Upper half of the hull of a 59 g folding toy quadcopter. Datum in mm: x aft from the middle of the rotors, y right, z up from the floor.
- Four arms pivot at (±20.5, ±16.5) on 3.1 bores. Their roots are 5.6 deep, centred at z 28.9 in front and 9.2 behind. Front arms swing 120° rearward from 30° ahead of square; their gear pods, 12.8 across, then stand at (31.9, ±19.2).
- The lower shell meets it at z 28.9 ahead of x -11.4, at 24.3 as far as x 9.7, and at 12.1 behind. Tapping screws 1.4 x 5 come from below at the pivots and at (-34.2, ±16.4).
- A 0.8 thick board hangs with its underside at z 29.6; holes 1.7 at (-26.5, 0) and (9.5, 1.5) for tapping screws 1.2 x 4, and 1.4 at (-32.8, 3) and (10.8, -3) for pegs.
- Lamps of 3 mm look forward at (-40.7, ±13.6, 28.9); a 6.8 button sits at (-18, 0).
- A battery 20.8 wide, top at z 27.8 with 2.4 chamfers, leaves through the tail.
- The arms' detent springs sit on pegs in the lower shell at x ±31.1, their tops at z 28.0 in front and 8.3 behind; this part keeps them down. Each rear motor's two 0.8 leads rise beside the battery at (15.1, ±11.5).
- Lift 0.25 N per arm; falls from 1 m. 50,000 a year.

Every neighbour arrives from below or from the tail, so I make this an open-bottomed ABS moulding that draws straight off its core. Walls and roof are 0.95 mm to save mass. The rim steps through the three given heights.

The pivots are posts moulded in one with the shell, 2.8 mm at the tip and widening with draft, so the 3.1 mm bores turn freely on them. Each is hollow for its screw. The faces above the roots leave 0.1 mm, enough to swing without rattling. The front arms get slots under the roof's wings; the rear ones get a knuckle on each flank with a rib inside.

Bosses reach down to the board's upper face, and two 1.2 mm pegs locate it. Each lamp is held in half a seat at the seam, between ribs. Two rails under the roof guide the battery, and the hatch's upper corners follow its chamfers, so an upturned pack won't enter.

The part in build123d (millimetres):

```python
"""Top shell."""

import functools
import math
from build123d import *

DRAFT = 1  # degrees, on moulded walls; ribs and bores take less
WALL = 0.95  # walls of hull and battery tray, as light as ABS fills
ROOF = 0.95
INSIDE_R, RIB_R = 0.5, 0.3  # inside corners between walls; roots of ribs and bosses
SCREW_L = 5
PILOT_D = 1.1
SMALL_L = 4
SMALL_PILOT_D = 0.9
PILOT_DEEP, SMALL_PILOT_DEEP = SCREW_L + 0.6, SMALL_L + 0.6  # from the screw's seat
BOSS_D = 3.1
HINGE_X, HINGE_Y = 20.5, 16.5
FRONT_Z, REAR_Z = 28.9, 9.2  # motor axes
ROOT_H = 5.6
POST_D = 2.9
PIVOT_SEAT = -2.9
PIVOT_MEET = -1.8
FLANK, TAIL_X, TAIL_R = 13.2, 35.1, 4.5
SEAM_Z, SKIRT_Z, RIM_Z = FRONT_Z, 24.3, REAR_Z + ROOT_H / 2 + 0.1
SKIRT_X0, SKIRT_X1 = -11.4, 9.7
WING_Z, HEAD_Z, KEEL_Z = FRONT_Z + ROOT_H / 2 + 0.1, FRONT_Z - 4.3, REAR_Z - 4.3
FLOOR = 1.1  # under the arms
WINDOW_IN, WINDOW_OUT = 16.5, 23.3  # the opening behind each arm root, from the middle
NOSE = [(-47.2, 7, 25), (-45, 19.2, 4.5)]
HEAD_PLAN = [*NOSE, (-15, 20.4, 1.2), (-11.6, 12.6), (-11.6, 11)]
POCKET_FOOT, POCKET_LIP = (-27.4, FLANK), (-31.25, 19.75)  # the wall ahead of the open front arm
POCKET_PLAN = [(-WINDOW_OUT, 11), (-WINDOW_OUT, FLANK), POCKET_FOOT, (-42.8, 39.4), (-11.7, 39.4), (-11.7, 12.95), (-WINDOW_IN, 12.95), (-WINDOW_IN, 11)]
NOSE_PLAN = [*NOSE, (*POCKET_LIP, 1.8)]
WING_ROOM = [(-WINDOW_OUT, 13.5, 0.4), (-26.9, 13.5, 1), (-29.9, 18.7, 0.7), (-15.7, 19.3, 1), (-12.9, 13.2, 0.7), (-WINDOW_IN, 13.2, 0.4), (-WINDOW_IN, 11), (-WINDOW_OUT, 11)]
HULL_PLAN = [(-WINDOW_IN, FLANK), (TAIL_X, FLANK)]
KNUCKLE_PLAN = [(12.2, 12.7), (17.6, 21, 2), (25.6, 21, 2), (30, 12.7)]
KNUCKLE_TOP, KNUCKLE_BLEND = 17.3, 0.8
RECESS_X, RECESS_Z, RECESS_Y = 21.2, 23.5, 11.8  # takes the folded front pod
ROOF_ROWS = [(-49, 32.3, 1.9), (-40, 34.0, 2.1), (-31, 35.05, 2.3), (-20, 35.55, 2.7), (-8, 35.7, 2.8), (2, 35.55, 2.8), (13, 34.9, 2.8), (25, 33.5, 2.8), (37, 31.9, 2.8)]
CREST_Y, CREST_FALL, WING_Y, ROOF_EDGE = 9.5, 0.15, 20.4, 0.7
GROOVE_W, GROOVE_DEEP = 0.4, 0.2
GROOVES = [[(-40, 0), (-40, 10), (-35, 21)], [(-8.2, 0), (-8.2, CREST_Y), (-11.4, 12.6)], [(28.4, 0), (28.4, 13)]]
NOSE_SCREW = (-34.2, 16.4)  # outboard of the camera's bracket, where a driver reaches it
LAMP_X, LAMP_Y, LAMP_D, LAMP_FLANGE_D, LAMP_EYE_D = -40.7, 13.6, 3.0, 3.8, 4.2  # 3 mm (T-1) LED
BROW_Y, BROW_DEEP, BROW_LINE = 10.8, 0.45, [(-47, 31.4), (-42, 30.2)]  # angular recess over each lamp; its upper edge (x, z)
BUTTON_X = -18
BUTTON_D = 6.8
BUTTON_SEAT = 34.15
BUTTON_PLAY = 0.3
SPRING_X = 31.1
SPRING_H = 2.3
KEEPER_Y = 11
CASE_Y = 10.4
CASE_TOP = 27.8
PLATE_TOP = 28.7
KEY_CHAMFER = 2.4  # on the pack's upper edges and in the hatch's upper corners: it enters one way up only
RAIL_Y = 6.1  # rails under and over the pack
BOARD_X1 = 13
BOARD_Z = 29.6
BOARD_T = 0.8
BOARD_SCREWS = [(-26.5, 0), (9.5, 1.5)]
BOARD_PEGS = [(-32.8, 3), (10.8, -3)]
PEG_D = 1.2
RISER_X = 15.1
RISER_MOUTH, RISER_BACK, RISER_Z = 1.4, 1.8, 12.6  # dovetail channel that keeps the rear motors' leads from the battery


def tan(degrees):
    return math.tan(math.radians(degrees))


def flipped(points):
    return [(p[0], -p[1], *p[2:]) for p in points]


def both(half):
    """A whole outline from its right half."""
    return [*half, *flipped(half)[::-1]]


def pair(points):
    """An outline or a list of places, and its mirror image."""
    return points, flipped(points)


def rect(x0, x1, y0, y1, r=0):
    return [(x0, y0, r), (x1, y0, r), (x1, y1, r), (x0, y1, r)]


def plan(points, z=0, inset=0):
    """Sketch of an outline with rounded corners at height z, drawn in by inset."""
    if sum(a[0] * b[1] - b[0] * a[1] for a, b in zip(points, points[1:] + points[:1])) < 0:
        points = points[::-1]
    corners = []
    for before, here, after in zip(points[-1:] + points[:-1], points, points[1:] + points[:1]):
        p = Vector(here[0], here[1], z)
        u, v = (p - Vector(before[0], before[1], z)).normalized(), (Vector(after[0], after[1], z) - p).normalized()
        inward = Vector(-u.Y - v.Y, u.X + v.X) / (1 + u.dot(v))
        p += inward * inset
        side = math.copysign(1, u.cross(v).Z)
        if len(here) > 2 and here[2]:
            r = max(here[2] - side * inset, 0.2)
            reach, centre = r * abs(u.cross(v).Z) / (1 + u.dot(v)), p + inward * (side * r)
            corners.append((p - u * reach, centre + (p - centre).normalized() * r, p + v * reach))
        else:
            corners.append((p,))
    edges = []
    for a, b in zip(corners, corners[1:] + corners[:1]):
        if len(a) == 3:
            edges.append(Edge.make_three_point_arc(*a))
        edges.append(Edge.make_line(a[-1], b[0]))
    return Face(Wire(edges))


def drafted(points, z0, z1, inset=0, draft=DRAFT, parting=None):
    """The two sketches of a drafted block, which has the outline's size at the parting (z0 if none is named)."""
    parting = z0 if parting is None else parting
    return [plan(points, z, inset + abs(z - parting) * tan(draft)) for z in (z0, z1)]


def block(points, z0, z1, inset=0, draft=DRAFT, parting=None, mode=Mode.ADD):
    """Feature: a drafted block. A negative draft widens it from z0, for ribs and pockets sized at their tip."""
    loft(drafted(points, z0, z1, inset, draft, parting), ruled=True, mode=mode)


def across(points, half=60, mode=Mode.ADD, inset=0):
    """Feature: a side profile (x, z) taken across the piece."""
    extrude(Plane.XZ.offset(-half) * plan(points, 0, inset), 2 * half, dir=(0, -1, 0), mode=mode)


def along(points, x0, x1, mode=Mode.ADD):
    """Feature: an end profile (z, y) taken along the piece."""
    extrude(Plane((x0, 0, 0), (0, 0, 1), (-1, 0, 0)) * plan(points), x1 - x0, dir=(1, 0, 0), mode=mode)


def post(places, d, tip, root, draft=DRAFT, mode=Mode.ADD):
    """Feature: round posts or drafted holes, d across at the tip and wider toward the root."""
    radii = (d / 2, d / 2 + abs(root - tip) * tan(draft))
    with Locations(*[(x, y, (tip + root) / 2) for x, y in places]):
        Cone(*(radii if tip < root else radii[::-1]), abs(root - tip), mode=mode)


def pin(places, d, z0, z1, mode=Mode.ADD):
    """Feature: straight pins."""
    with Locations(*[(x, y, (z0 + z1) / 2) for x, y in places]):
        Cylinder(d / 2, abs(z1 - z0), mode=mode)


def bore(places, d, z0, z1):
    """Feature: straight holes."""
    pin(places, d, z0, z1, Mode.SUBTRACT)


def pilots(places, d, seat, deep):
    """Feature: blind, drafted holes for tapping screws that come from below, d across at half their depth."""
    post(places, d - deep * tan(0.7), seat + deep, seat, 0.7, Mode.SUBTRACT)


def barrel(plane, d, start, end, mode=Mode.ADD):
    """Feature: a cylinder along a plane's normal."""
    extrude(plane.offset(start) * Face(Wire.make_circle(d / 2)), end - start, dir=plane.z_dir, mode=mode)


def blend(r=RIB_R, where=lambda edge: True):
    """Feature: rounds the corners in which the last feature meets the piece."""
    fillet(edges(Select.NEW).filter_by(where), r)


def upright(edge):
    return edge.bounding_box().size.Z > 5


FRONT_HINGES = [(-HINGE_X, HINGE_Y), (-HINGE_X, -HINGE_Y)]
REAR_HINGES = [(HINGE_X, HINGE_Y), (HINGE_X, -HINGE_Y)]
HINGES = [(FRONT_HINGES, FRONT_Z), (REAR_HINGES, REAR_Z)]
SPRING_SEATS = [(-SPRING_X, HEAD_Z + FLOOR), (SPRING_X, KEEL_Z + FLOOR)]
NOSE_SCREWS, NOSE_SEAT, NOSE_MEET = both([NOSE_SCREW]), HEAD_Z + 1.3, HEAD_Z + 2.4
LAMP_PLANES = [Plane((0, side * LAMP_Y, SEAM_Z), (0, 1, 0), (1, 0, 0)) for side in (-1, 1)]
LAMP_SEAT = rect(-49, LAMP_X - 1.05, LAMP_Y - 3.1, 22)
LAMP_BACK = rect(LAMP_X + 0.05, LAMP_X + 1, LAMP_Y - 2.4, LAMP_Y + 2.4, 0.3)
SKIRT = [(SKIRT_X0, 0), (SKIRT_X0, SKIRT_Z), (SKIRT_X1 - 0.3, SKIRT_Z, 1.5), (SKIRT_X1 + 0.3, RIM_Z - 0.5), (SKIRT_X1 + 0.3, 0)]
HATCH_TOP = CASE_TOP + 0.2
HATCH = both([(RIM_Z - 1, CASE_Y + 1.05), (CASE_TOP - KEY_CHAMFER + 0.1, CASE_Y + 0.2), (HATCH_TOP, CASE_Y - KEY_CHAMFER + 0.1)])  # (z, y) of the battery's opening


@functools.cache
def roof(down=0):
    """All that lies under the roof, lowered by down: a cambered crest between two falling shoulders."""
    sections = []
    for x, top, fall in ROOF_ROWS:
        at = lambda y, drop: (x, y, top - down - drop)
        shoulder = lambda y: CREST_FALL + (fall - CREST_FALL) * (0.45 * (t := (y - CREST_Y) / (WING_Y - CREST_Y)) + 0.55 * t * t)
        edges = [Edge.make_three_point_arc(at(-CREST_Y, CREST_FALL), at(0, 0), at(CREST_Y, CREST_FALL)),
                 Edge.make_three_point_arc(at(CREST_Y, CREST_FALL), at(16, shoulder(16)), at(22, shoulder(22))),
                 Edge.make_line(at(22, shoulder(22)), (x, 22, 5)), Edge.make_line((x, 22, 5), (x, -22, 5)), Edge.make_line((x, -22, 5), at(-22, shoulder(22))),
                 Edge.make_three_point_arc(at(-22, shoulder(22)), at(-16, shoulder(16)), at(-CREST_Y, CREST_FALL))]
        sections.append(Face(Wire(edges)))
    with BuildPart() as under:
        loft(sections)
    return under.part


def pockets(z, mode):
    """Feature: the slots in which the front arms swing, from the seam to height z."""
    for outline in pair(POCKET_PLAN):
        block(outline, SEAM_Z, z, draft=0.6, mode=mode)


def tail_shape(body, inset):
    """Feature: the rounded tail and the recess in each rear flank."""
    fillet(body.edges().filter_by(lambda e: e.bounding_box().min.X > TAIL_X - 2 and e.bounding_box().min.Z > PLATE_TOP), TAIL_R - inset)
    for outline in pair([(RECESS_X - 0.7, 14.2), (RECESS_X + 0.9, RECESS_Y), (45, RECESS_Y), (45, 16), (RECESS_X - 0.7, 16)]):
        block(outline, RECESS_Z - inset, 40, -inset, -DRAFT, mode=Mode.SUBTRACT)


def eaves(body):
    """The edges in which the roof meets the walls."""
    upper = [face.edges() for face in body.faces() if face.normal_at().Z > 0.3 and face.center().Z > SEAM_Z]
    return ShapeList(edge for rim in upper for edge in rim if sum(edge in other for other in upper) == 1)


@functools.cache
def top_skin():
    with BuildPart() as skin:
        block(both(HULL_PLAN), RIM_Z, 38)
        block(both(HEAD_PLAN), SEAM_Z, 38)
        add(roof(), mode=Mode.INTERSECT)
        tail_shape(skin, 0)
        fillet(eaves(skin).filter_by(lambda e: abs(e.center().Y) > 1 and e.center().X < TAIL_X - 0.5), ROOF_EDGE)
        fillet(skin.edges().filter_by(lambda e: e.center().X > TAIL_X - 0.5 and abs(e.center().Y) > 12.5 and e.length > 8), 1)
        for outline in pair(KNUCKLE_PLAN):
            block(outline, RIM_Z, KNUCKLE_TOP, draft=3)
        pockets(WING_Z, Mode.SUBTRACT)
        outboard = lambda e: abs(e.center().Y) > FLANK + 1
        fillet(skin.edges().filter_by_position(Axis.Z, KNUCKLE_TOP - 0.01, KNUCKLE_TOP + 0.01).filter_by(outboard), 1.2)
        on_flank = lambda e: abs(abs((c := e.position_at(0.5)).Y) - FLANK + (c.Z - RIM_Z) * tan(DRAFT)) < 0.01 and RIM_Z + 1 < c.Z < KNUCKLE_TOP + 0.1 and KNUCKLE_PLAN[0][0] < c.X < KNUCKLE_PLAN[-1][0]
        fillet(skin.edges().filter_by(on_flank), KNUCKLE_BLEND)
    return skin.part


@functools.cache
def top_hollow(wall=WALL, ceiling=ROOF):
    """What lies inside the top shell's walls and roof, open downward"""
    lean = (SEAM_Z - RIM_Z) * tan(DRAFT)  # of the flanks, from their rim to the head's seam
    with BuildPart() as hollow:
        block(both([*NOSE_PLAN, (POCKET_FOOT[0], FLANK - lean, 0.3), (TAIL_X - lean, FLANK - lean)]), RIM_Z, 38, wall - lean)
        for outline in pair(WING_ROOM):
            block(outline, SEAM_Z, 38, wall - WALL, 0)
        add(roof(ceiling), mode=Mode.INTERSECT)
        tail_shape(hollow, wall)
    return hollow.part


@functools.cache
def knuckle_rooms():
    """The room in the knuckle over each rear arm"""
    with BuildPart() as rooms:
        for outline in pair([(13.6, 12.6), *[(x, y, 2.2) for x, y, _ in KNUCKLE_PLAN[1:3]], (28.8, 15, 2.2), (28.8, 10), (13.6, 10)]):
            block(outline, RIM_Z, KNUCKLE_TOP - 1.1, 1.3, 3)
        fillet(rooms.edges().group_by(Axis.Z)[-1].filter_by(lambda e: abs(e.center().Y) > FLANK - WALL), INSIDE_R)
    return rooms.part


def lamp_seats(reach):
    """Feature: two ribs round each lamp's flange, cut from a shell's room"""
    for outline in (*pair(LAMP_SEAT), *pair(LAMP_BACK)):
        block(outline, SEAM_Z, reach, draft=-0.5, mode=Mode.SUBTRACT)
        blend(where=lambda e: abs(e.center().Z - SEAM_Z) > 0.5)


def lamp_holes(mode=Mode.SUBTRACT):
    """Feature: half of each lamp's eye, bore and lead slot."""
    for plane in LAMP_PLANES:
        barrel(plane, LAMP_EYE_D, -70, LAMP_X - 3.3, mode)
        barrel(plane, LAMP_D + 0.1, -50, LAMP_X - 0.9, mode)
        barrel(plane, LAMP_FLANGE_D + 0.2, LAMP_X - 1.05, LAMP_X + 0.05, mode)
        extrude(plane.offset(LAMP_X) * plan(rect(-1.6, 1.6, -0.4, 0.4)), 1.5, dir=(1, 0, 0), mode=mode)


def brows():
    """The recess over each lamp, open at the seam."""
    with BuildPart() as recess:
        for outline in pair(rect(-50, BROW_LINE[1][0] + 0.2, BROW_Y, 24)):
            block(outline, SEAM_Z, 33, draft=12)
        across([*BROW_LINE, (-38, BROW_LINE[1][1]), (-38, 34), (-52, 34), (-52, BROW_LINE[0][1])], mode=Mode.SUBTRACT)
        block(both(HEAD_PLAN), SEAM_Z, 34, BROW_DEEP, -DRAFT, mode=Mode.SUBTRACT)
    return recess.part


def under_skirt(mode):
    """Feature: all that lies under the top shell's rim ahead of the rear arms, and the battery's opening."""
    across([(-70, 0), (-70, SEAM_Z), (SKIRT_X0 - 0.05, SEAM_Z), (SKIRT_X0 + 0.2, SKIRT_Z), *SKIRT[2:]], mode=mode)
    along(HATCH, SPRING_X + 1.7, 70, mode)
    across([(TAIL_X - 1.8, HATCH_TOP - 0.4), (TAIL_X + 0.2, HATCH_TOP + 0.6), (70, HATCH_TOP + 0.6), (70, HATCH_TOP - 0.4)], CASE_Y - KEY_CHAMFER, mode)  # lead-in


with BuildPart() as room:
    add(top_hollow())
    fillet(room.edges().filter_by(lambda e: e.center().X > RECESS_X - 2 and abs(e.center().Y) > RECESS_Y and RIM_Z + 1 < e.center().Z < SEAM_Z), INSIDE_R + 0.1)
    fillet(eaves(room).filter_by(lambda e: e.center().X < TAIL_X - WALL - 0.5), INSIDE_R)
    add(knuckle_rooms())
    lamp_seats(38)
    post(FRONT_HINGES, 5.8, WING_Z, 38, mode=Mode.SUBTRACT)  # thrust faces of the arms
    post(REAR_HINGES, 3.7, RIM_Z, KNUCKLE_TOP, mode=Mode.SUBTRACT)
    blend(where=lambda e: e.center().Z > RIM_Z + 1)
    for outline in pair(rect(HINGE_X - 0.45, HINGE_X + 0.45, HINGE_Y, 21)):
        block(outline, RIM_Z, KNUCKLE_TOP, draft=-0.6, mode=Mode.SUBTRACT)
    post([(BUTTON_X, 0)], BUTTON_D + 2.1, BUTTON_SEAT + BUTTON_PLAY, 38, mode=Mode.SUBTRACT)
    for places, d in ((BOARD_SCREWS, BOSS_D), (BOARD_PEGS, 2.2)):
        post(places, d, BOARD_Z + BOARD_T, 38, mode=Mode.SUBTRACT)
        blend()
    post(NOSE_SCREWS, BOSS_D + 0.4, SEAM_Z, 38, mode=Mode.SUBTRACT)
    for outline in pair(rect(NOSE_SCREW[0] - 1.2, NOSE_SCREW[0] + 1.2, NOSE_SCREW[1], 21)):  # tied to the wall
        block(outline, SEAM_Z, 38, draft=-0.6, mode=Mode.SUBTRACT)
    for outline in pair(rect(-SPRING_X - 1, -SPRING_X + 1, KEEPER_Y - 0.1, KEEPER_Y + WALL + 0.1)):  # roots of the springs' keepers
        block(outline, SEAM_Z, 38, draft=-0.6, mode=Mode.SUBTRACT)
        blend()
    for outline in pair(rect(SPRING_X - 1, SPRING_X + 1, CASE_Y + 0.35, FLANK)):
        block(outline, RIM_Z, 38, draft=-0.6, mode=Mode.SUBTRACT)
        blend(where=lambda e: upright(e) and e.center().Z < RECESS_Z)
    face = CASE_Y + 0.25
    for way in (-1, 1):  # a dovetail holds the rear motors' leads; its ramped ribs guide the battery's flanks
        rib = [(RISER_MOUTH / 2, face), (RISER_MOUTH / 2 + 0.5, face), (RISER_BACK / 2 + WALL, face + 0.4), (RISER_BACK / 2 + WALL, FLANK), (RISER_BACK / 2, FLANK), (RISER_BACK / 2, face + 0.5)]
        for outline in pair([(RISER_X + way * x, y) for x, y in rib]):
            block(outline, RISER_Z, 38, draft=-0.55, mode=Mode.SUBTRACT)
            blend(where=upright)
    for outline in pair(rect(BOARD_X1 + 1, TAIL_X, RAIL_Y - WALL / 2, RAIL_Y + WALL / 2)):  # rails over the battery
        block(outline, HATCH_TOP, 38, draft=-0.6, mode=Mode.SUBTRACT)
        blend(where=lambda e: e.center().Z > HATCH_TOP + 0.1)
with BuildPart() as grooves:
    for line in GROOVES:
        whole = [*flipped(line)[:0:-1], *line[1:]]
        block([*whole, *[(x + GROOVE_W, y) for x, y in whole[::-1]]], 29, 38, draft=0)
    add(roof(GROOVE_DEEP), mode=Mode.SUBTRACT)
with BuildPart() as shell:
    add(top_skin())
    add(grooves.part, mode=Mode.SUBTRACT)
    add(room.part, mode=Mode.SUBTRACT)
    under_skirt(Mode.SUBTRACT)
    add(brows(), mode=Mode.SUBTRACT)
    lamp_holes()
    bore([(BUTTON_X, 0)], BUTTON_D + 0.4, 30, 38)
    for places, z in HINGES:  # arm posts
        post(places, POST_D - 0.12, z + PIVOT_MEET, z + 3.5, 0.9)
        chamfer(shell.edges(Select.LAST).filter_by(GeomType.CIRCLE).group_by(Axis.Z)[0], 0.25)
        pilots(places, PILOT_D, z + PIVOT_SEAT, PILOT_DEEP)
    post(NOSE_SCREWS, BOSS_D, NOSE_MEET, SEAM_Z)
    pilots(NOSE_SCREWS, PILOT_D, NOSE_SEAT, PILOT_DEEP)
    pilots(BOARD_SCREWS, SMALL_PILOT_D, BOARD_Z, SMALL_PILOT_DEEP)
    pin(BOARD_PEGS, PEG_D, BOARD_Z, BOARD_Z + 1)
    for (x, z), root in zip(SPRING_SEATS, (SEAM_Z, RIM_Z)):  # posts keep the detent springs on their pegs
        for outline in pair(rect(x - 0.9, x + 0.9, KEEPER_Y, KEEPER_Y + WALL)):
            block(outline, z + SPRING_H + 0.15, root + 0.5, draft=-0.6)

result = shell.part
```
